The robot's carton gripper needs a vacuum chamber between its mounting and its suction plate. Datum is the tool's vertical axis.

Above is a round spacer, 96 mm across, with four M8 threads on an 80 mm circle, on the x and y axes. Below is the suction plate, 270 mm square, with 25 air holes on a 40 mm grid, five by five; all must open into the chamber. Cells of the plate under the four M8 threads can be opened for a screwdriver. The vacuum hose has an M14 × 1.5 fitting. A filter 96 × 36 mm, 39 mm high, sits on top, with two M4 screws 60 mm apart, 6 mm in from one of its long sides.

Vacuum is 0.6 bar, and cartons weigh up to 25 kg. Keep it light and rustproof. 300 a year.

All 25 air holes must open into one room, and the outer rows are 80 mm from the axis. I mill a pocket of 174 mm square, 30 mm deep, in a 206 mm square block of 6061-T6, which is light and doesn't rust. One solid piece has no seams that could leak.

The rim is 16 mm wide. That is enough for a gasket and for eight M6 screws, one at each corner and one at the middle of each side, so the gasket is pressed evenly all round.

The roof is 14 mm thick. It gives the M14 × 1.5 port a full thread and holds the spacer's screws without bending. Those four M8 screws go up from inside, reached through the suction plate's opened cells, so the gripper can be put together on the bench and then fitted whole. Their 9 mm holes go right through the roof, so each screw needs a bonded sealing washer under its head.

The port is near one edge, outside the spacer, and still opens into the room. The filter's two M4 holes lie along another edge and are blind, so they can't leak. Their line is 82 mm off the axis. At 84 mm the filter's outer side would touch the head of the M6 screw in the middle of that edge, since both would lie 90 mm from the axis. At 82 mm the filter clears that head by 2 mm and the spacer by 4 mm.

The model, in CadQuery:

```python
"""Vacuum chamber. z = 0 is its open lower face, and z points up."""

import math
import cadquery as cq

PITCH = {3: 0.5, 4: 0.7, 5: 0.8, 6: 1, 8: 1.25, 10: 1.5, 12: 1.75, 16: 2, 24: 3}
CLEAR = {3: 3.4, 4: 4.5, 5: 5.5, 6: 6.6, 8: 9, 10: 11, 12: 13.5, 16: 17.5, 24: 26}
CHAMBER = 206
CHAMBER_H = 44
CELL_PITCH = 40

outline = cq.Sketch().rect(CHAMBER, CHAMBER).vertices().fillet(6)
chamber_room = cq.Sketch().rect(CHAMBER - 32, CHAMBER - 32).vertices().fillet(14)

part = (
    cq.Workplane("XY")
    .placeSketch(outline)
    .extrude(CHAMBER_H)
    .cut(cq.Workplane("XY").placeSketch(chamber_room).extrude(CHAMBER_H - 14))
)

# plate screws
part = (
    part.faces(">Z")
    .workplane(origin=(0, 0, CHAMBER_H))
    .rarray(CHAMBER - 18, CHAMBER - 18, 2, 2)
    .hole(CLEAR[6])
    .faces(">Z")
    .workplane(origin=(0, 0, CHAMBER_H))
    .polarArray((CHAMBER - 16) / 2, 0, 360, 4)
    .hole(CLEAR[6])
)

# spacer screws, over four of the cells
part = (
    part.faces(">Z")
    .workplane(origin=(0, 0, CHAMBER_H))
    .polarArray(CELL_PITCH, 0, 360, 4)
    .hole(CLEAR[8])
)

# vacuum port
part = (
    part.faces(">Z")
    .workplane(origin=(0, 0, CHAMBER_H))
    .pushPoints([(78, 32)])
    .hole(14)
)

# the filter lies between the spacer and the head of an M6 screw
d = 4
depth = 8
point = 140  # the drill's angle
core = (d - PITCH[d]) / 2
drill_depth = depth + 3 * PITCH[d]
tip = core / math.tan(math.radians(point / 2))
filter_hole = (
    cq.Workplane("XZ")
    .polyline(
        [
            (0, 0.5),
            (d / 2, 0.5),
            (d / 2, -depth),
            (core, -depth),
            (core, -drill_depth),
            (0, -drill_depth - tip),
        ]
    )
    .close()
    .revolve(360, (0, 0, 0), (0, 1, 0))
)
for x, y in ((-30, -12), (30, -12)):
    part = part.cut(filter_hole.translate((-42 + x, -70 + y, CHAMBER_H)))

result = part
```
